Body of a tool changer's gripper arm. Datum: the BT30 holder's axis in its groove's middle plane; y runs to the pivot, z to the tool end, x across.
- Holder: 46 mm flange, 60° groove, 38 mm root; enters along y and tilts as it leaves.
- Two pin sleeves, 15.03 mm, along x at y −10; collars push outward at x ±31.5, rollers run from x ±46.5.
- Steel key 15.9 mm wide, y 17 to 42, top at z −0.5; M4 screw at y 35.5.
- Pivot at y 118.5, z −64.5: two bushes 17 × 15 mm, 44 mm over their ends.
- Cam roller 17 × 12 mm at y 105.8, z −103.5, on a 10/7 mm stepped axle; 500 N.
- Detent sleeve 16.04 mm, its inner end 45 mm from the pivot, 27° from y toward the taper; 12 mm ball and spring behind it.
- Cover: M4 at x ±15, y 47, z 11.
- Under 0.4 kg; 1,500 a year.

One body joins seven interfaces at odd angles. Milled from solid it would waste nearly all of a 6 kg block, and in iron it would weigh well over 0.4 kg. It is gravity die cast in A356-T6, then machined where parts seat.

The fork is an 8 mm web with a 6 mm wall round it. Its inner edge is a bevelled ledge of 19.3 mm radius, 0.3 mm clear of the groove's root, so the flanks seat the holder. The ledge's ends are cut back for the tilt. The tips are 15 mm long, to grip the sleeves.

From fork to hub runs a channel 18 mm deep, with a floor of about 5 mm and walls of about 4 mm or more. The cam's 500 N × 41 mm = 20.5 Nm on about 590 mm³ gives 35 MPa.

The lugs stand 12.6 mm apart, 0.3 mm clear of the roller on each side. The tail is 23 mm thick, which leaves 3.5 mm round the detent sleeve.

The part in build123d (millimetres):

```python
"""Arm."""

import math
from build123d import *

DRAFT, STOCK, BLEND, SMALL_BLEND, LIP_ROUND = 2, 1, 2, 1.5, 0.6
LEDGE_R, GROOVE_APEX_R, FLANK = 19.3, 16.1, 30  # the ledge fills the 60 degree V groove of MAS 403 BT30
WEB, FACE_Z = 4, 11  # half the web's thickness; the face for the chip cover
RING_IN, RING_OUT, RIM_R, RIM_Y, RIM_ROUND = 32, 38, 44, -4, 3
LEDGE_END_Y, SCALLOP_R, NOTCH_R, NOTCH_Y = 7, 8, 7, 16.5
EASE_X, EASE_Y, EASE_R = 10, 4, 11  # the ledge's ends are cut back, as the fork tilts while it leaves the groove
FLANK_SHIFT, FLANK_WIDER = 1, 0.95  # the taper-side flank bears beside the key and falls away toward its ends
PIN_Y, BOSS_D, BOSS_IN, BOSS_OUT, BOSS_BLEND = -10, 21, 31.5, 46.5, 1.2
PAD_X, PAD_W, PAD_R = 45, 7, 3
COVER_X, COVER_Y, COVER_BOSS_L, COVER_BOSS_H = 15, 47, 20, 5
COVER_THREAD, COVER_CORE = 4, 3.3
COVER_TAPPED, COVER_DRILLED = 8, 11
SLOT_W, SLOT_Z, SLOT_END_Y, SPOT_D, KEY_SCREW_Y, KEY_HOLE = 5, 3, 47, 8, 35.5, 4.5
BEAM_HALF, BEAM_ANGLE, BEAM_DEPTH = 19.5, 54, 18
KNEE_Y, KNEE_R, CHIN_Y, CHIN_ANGLE, BRINK_Y = 70, 18, 48, 32, 44
POCKET_HALF, POCKET_DEPTH, POCKET_END = 14, 13, 72
RIB_FRONT, RIB_BACK, RIB_LEAN, RIB_SUNK, RIB_ROUND = 68.5, 77, 16, 2, 3
HINGE_Y, HINGE_Z, HUB_R, HUB_HALF = 118.5, -64.5, 15, 22
CAM_REACH, CAM_ANGLE, LUG_R, LUG_HALF, LUG_GAP, LUG_GAP_Z = 41, 18, 7.5, 13, 12.6, -84
TAIL_ANGLE, TAIL_D, TAIL_L = 27, 23, 59
TAIL_SEAT, TAIL_BORE = 14, 24  # depths for the sleeve and the spring
KEY_Z = -0.5
KEY_END_Y = 42
SEAT_W = 15.95
SEAT_R = 3.5
BUSH_OD = 17
BUSH_L = 15
EDGE = 0.5
SLEEVE_D = 15
AXLE_HEAD_D = 10
AXLE_TIP_D = 7
CLIP_SEAT_X = 11.6
CLIP_SEAT_D = 18
DETENT_D = 16
BALL_BORE = 12.1
UP, DOWN = (Align.CENTER, Align.CENTER, Align.MIN), (Align.CENTER, Align.CENTER, Align.MAX)
FROM_Y, TO_Y = (Align.CENTER, Align.MIN), (Align.CENTER, Align.MAX)
FAR = 60  # carries a cut clear through


def tan(angle):
    return math.tan(math.radians(angle))


def step(start, length, angle):
    return (start[0] + length * math.cos(math.radians(angle)), start[1] + length * math.sin(math.radians(angle)))


def both_sides(x, *rest):
    return [(x, *rest), (-x, *rest)]


HINGE = (HINGE_Y, HINGE_Z)
CAM = step(HINGE, CAM_REACH, -90 - CAM_ANGLE)
CAST_TOP = FACE_Z + STOCK
KNEE, CHIN = (KNEE_Y, CAST_TOP), (CHIN_Y, -WEB)
BEAM = Plane(Pos(0, *KNEE) * Rot(X=-BEAM_ANGLE))  # the beam's top, y toward the hub
TAIL = Pos(0, *HINGE) * Rot(X=-90 - TAIL_ANGLE)  # z along the tail


def under_beam(start, angle, depth):
    """Where a line from start meets the plane that lies so deep under the beam's top."""
    hit = BEAM.offset(-depth).intersect(Axis((0, *start), (0, *step((0, 0), 1, angle))))
    return (hit.Y, hit.Z)


THROAT = under_beam(CHIN, -CHIN_ANGLE, BEAM_DEPTH)
BEAM_FOOT = under_beam(HINGE, 0, BEAM_DEPTH)
BEAM_END = [under_beam(HINGE, 90 - BEAM_ANGLE, depth) for depth in (BEAM_DEPTH, 0)]


def turned(*corners):
    """A round piece from its corners, each a diameter and a height."""
    with BuildPart() as piece:
        with BuildSketch(Plane.XZ):
            Polygon(*[(d / 2, z) for d, z in corners], align=None)
        revolve()
    return piece.part


def drilled(d, depth):
    return turned((0, 0), (d, 0), (d, -depth), (0, -depth - d / 2 / tan(59)))


def barrel(radius, half):
    """A cast boss along x, with stock and draft on its ends."""
    with BuildPart() as boss:
        Cylinder(radius, 3 * half, rotation=(0, 90, 0))
        with BuildSketch():
            Rectangle(2 * (half + STOCK + radius * tan(DRAFT)), 3 * radius)
        extrude(amount=2 * radius, both=True, taper=DRAFT, mode=Mode.INTERSECT)
    return boss.part


def blended(first, second, radius):
    """Two cast bodies as one, with a fillet where they meet."""
    with BuildPart() as body:
        add(first)
        add(second)
        fillet(body.edges(Select.NEW), radius)
    return body.part


def fork():
    with BuildPart() as wall:  # with a pad over each tip
        with BuildSketch() as plan:
            Circle(RING_OUT)
            split(bisect_by=Plane.ZX)
            Rectangle(2 * RING_OUT, STOCK - PIN_Y, align=TO_Y)
            with Locations(*both_sides((RING_IN + PAD_X) / 2, PIN_Y)):
                RectangleRounded(PAD_X - RING_IN, PAD_W, PAD_R)
            fillet([v for v in plan.vertices() if abs(abs(v.X) - RING_OUT) < 1 and v.Y < -1], BLEND)
        extrude(amount=CAST_TOP)
        draft(wall.faces().filter_by(Plane.XY, reverse=True), Plane.XY.offset(FACE_Z), DRAFT)
    with BuildPart() as web:  # with its rounded rim
        with BuildSketch():
            with Locations(Location((0, RIM_Y), -90)):
                Circle(RIM_R)
        extrude(amount=WEB, both=True, taper=2 * DRAFT)
        fillet(web.edges().sort_by(Axis.Z)[-1], RIM_ROUND)
        split(bisect_by=Plane.ZX.offset(PIN_Y))
    return blended(blended(wall.part, web.part, SMALL_BLEND), Pos(Y=PIN_Y) * barrel(BOSS_D / 2, BOSS_OUT), BOSS_BLEND)


def beam():
    """The cranked beam with its hub, tail and the block for the lugs."""
    with BuildPart() as crank:
        with BuildSketch(Plane.YZ) as side:
            Polygon((LEDGE_R, CAST_TOP), (LEDGE_R, -WEB), CHIN, THROAT, *BEAM_END, KNEE, align=None)
            fillet(side.vertices().sort_by_distance((*KNEE, 0))[0], KNEE_R)
        extrude(amount=BEAM_HALF, both=True)
        draft(crank.faces().filter_by(Plane.YZ), Plane(Pos(0, *BEAM_FOOT) * Rot(X=-CHIN_ANGLE)), DRAFT)
    with BuildPart() as tail:
        with Locations(TAIL):
            Cylinder(TAIL_D / 2, TAIL_L + STOCK, align=UP)
    with BuildPart() as lugs:
        with BuildSketch(Plane.YZ):
            SlotArc(Edge.make_line(HINGE, CAM), 2 * LUG_R)
        extrude(amount=LUG_HALF, both=True)
        draft(lugs.faces().filter_by(Plane.YZ), Plane.XY.offset(CAM[1]), -DRAFT)
    body = crank.part
    for limb in (Pos(0, *HINGE) * barrel(HUB_R, HUB_HALF), tail.part, lugs.part):
        body = blended(body, limb, BLEND)
    return body


def fork_hollow():
    """The room inside the fork's wall, which runs down the neck and over the rib's round crest."""
    brink, top, front = (BRINK_Y, WEB), CAST_TOP + STOCK, 2 * PIN_Y
    crest, back = under_beam((RIB_FRONT, 0), 90 - RIB_LEAN, RIB_SUNK), under_beam((RIB_BACK + 2 * BLEND, 0), 90, RIB_SUNK)
    with BuildPart() as hollow:
        with BuildSketch(Plane.XY.offset(top)) as plan:
            Circle(RING_IN)
            Rectangle(2 * POCKET_HALF, HINGE_Y, align=FROM_Y)
            with Locations(Location((COVER_X, COVER_Y), 90), Location((-COVER_X, COVER_Y), -90)):
                Trapezoid(COVER_BOSS_L, COVER_BOSS_H, 45, align=FROM_Y, mode=Mode.SUBTRACT)  # bosses for the cover's screws
            fillet(plan.vertices().filter_by_position(Axis.Y, 1, RIB_FRONT), BLEND + 1)
        extrude(amount=-FAR / 2)
        draft(hollow.faces().filter_by(Plane.XY, reverse=True), Plane.XY.offset(FACE_Z), -DRAFT)
        with BuildSketch(Plane.YZ) as side:
            Polygon((front, top), (front, WEB), brink, step(brink, FAR, -CHIN_ANGLE), (HINGE_Y, top), align=None)
            Polygon(crest, step(crest, FAR, -90 - RIB_LEAN), (HINGE_Y, -FAR), (HINGE_Y, top), (back[0] + 1, top), back, align=None, mode=Mode.SUBTRACT)
            for corner, radius in ((brink, BLEND), (crest, RIB_ROUND)):
                fillet(side.vertices().sort_by_distance((*corner, 0))[0], radius)
        extrude(amount=FAR, both=True, mode=Mode.INTERSECT)
        fillet([e for e in hollow.edges() if e.center().Z < CAST_TOP and e.center().Y > front + 1], SMALL_BLEND)
    return hollow.part


def beam_pocket():
    with BuildPart() as pocket:
        with BuildSketch(BEAM.offset(STOCK)):
            with Locations((0, POCKET_END)):
                Rectangle(2 * POCKET_HALF, 2 * POCKET_END, align=TO_Y)
        extrude(amount=-POCKET_DEPTH - STOCK, taper=1.5 * DRAFT)
        split(bisect_by=Plane((0, RIB_BACK, 0), z_dir=(0, 1, tan(DRAFT))))
        fillet([e for e in pocket.edges() if BEAM.to_local_coords(e.center()).Z < 0], BLEND)
    return pocket.part


def fork_mouth(stock=0):
    with BuildSketch() as mouth:
        with Locations((0, LEDGE_END_Y - stock)):
            RectangleRounded(2 * (BOSS_IN - stock), FAR, SCALLOP_R - stock, align=TO_Y)
        Circle(LEDGE_R - stock)
        with Locations(*both_sides(EASE_X, EASE_Y)):
            Circle(EASE_R - stock)
    return mouth.sketch


def cast_arm():
    with BuildPart() as arm:
        add(blended(beam(), fork(), SMALL_BLEND))
        add(beam_pocket(), mode=Mode.SUBTRACT)
        fillet(arm.faces().filter_by(BEAM).sort_by(Axis(BEAM.location))[-1].inner_wires().edges(), LIP_ROUND)  # the pocket's lip
        add(fork_hollow(), mode=Mode.SUBTRACT)
        extrude(fork_mouth(STOCK), CAST_TOP + 1, both=True, taper=-DRAFT, mode=Mode.SUBTRACT)
    return arm.part


with BuildPart() as arm:
    add(cast_arm())
    split(bisect_by=Plane.XY.offset(FACE_Z), keep=Keep.BOTTOM)
    with Locations(*both_sides(BOSS_OUT + 5, PIN_Y, 0), *both_sides(HUB_HALF + 5, *HINGE)):
        Box(10, 3 * HUB_R, 3 * HUB_R, mode=Mode.SUBTRACT)  # end faces of tips and hub
    extrude(fork_mouth(), FAR, both=True, mode=Mode.SUBTRACT)
    for place, apex in ((Pos(), GROOVE_APEX_R), (Pos(Y=-FLANK_SHIFT) * Rot(X=180), GROOVE_APEX_R + FLANK_WIDER)):  # flanks of the ledge
        with Locations(place):
            Cone(apex, apex + (WEB + 1) / tan(FLANK), WEB + 1, align=UP, mode=Mode.SUBTRACT)
    with Locations((0, NOTCH_Y)):
        Hole(NOTCH_R)
    with BuildSketch(Plane.XY.offset(SLOT_Z)):  # track and spot face for the key's screw
        SlotCenterToCenter(2 * SLOT_END_Y, SLOT_W, rotation=90)
        with Locations((0, KEY_SCREW_Y)):
            Circle(SPOT_D / 2)
    extrude(amount=WEB, mode=Mode.SUBTRACT)
    with BuildSketch(Plane.XY.offset(KEY_Z)):  # the key's seat
        RectangleRounded(SEAT_W, 2 * KEY_END_Y, SEAT_R)
    extrude(amount=-WEB, mode=Mode.SUBTRACT)
    with Locations((0, KEY_SCREW_Y)):
        Hole(KEY_HOLE / 2)
    with Locations(*both_sides(COVER_X, COVER_Y, FACE_Z)):
        Hole(COVER_THREAD / 2, COVER_TAPPED)
        add(drilled(COVER_CORE, COVER_DRILLED), mode=Mode.SUBTRACT)
    with Locations((0, CAM[0], LUG_GAP_Z)):
        Box(LUG_GAP, 5 * LUG_R, FAR, align=DOWN, mode=Mode.SUBTRACT)
    for centre, d in (((PIN_Y, 0), SLEEVE_D), (HINGE, BUSH_OD), (CAM, AXLE_TIP_D)):
        with Locations(Plane.YZ * Pos(*centre)):
            Hole(d / 2)
    with Locations(*[Pos(0, *HINGE) * Rot(Y=turn) * Pos(Z=HUB_HALF) for turn in (90, -90)]):  # lead-ins for the bushes
        CounterSinkHole(BUSH_OD / 2, BUSH_OD / 2 + EDGE, BUSH_L, 60)
    with Locations(Plane.YZ * Pos(*CAM)):
        Cylinder(AXLE_HEAD_D / 2, FAR, align=UP, mode=Mode.SUBTRACT)
    with Locations(Plane.YZ * Pos(*CAM, -CLIP_SEAT_X)):  # spot face for the axle's circlip
        Cylinder(CLIP_SEAT_D / 2, LUG_R, align=DOWN, mode=Mode.SUBTRACT)
    with Locations(TAIL * Pos(Z=TAIL_L)):
        Cylinder(TAIL_D, 2 * STOCK, align=UP, mode=Mode.SUBTRACT)
        CounterBoreHole(BALL_BORE / 2, DETENT_D / 2, TAIL_SEAT, TAIL_BORE)
        CounterSinkHole(DETENT_D / 2, DETENT_D / 2 + EDGE, TAIL_SEAT, 60)

result = arm.part
```
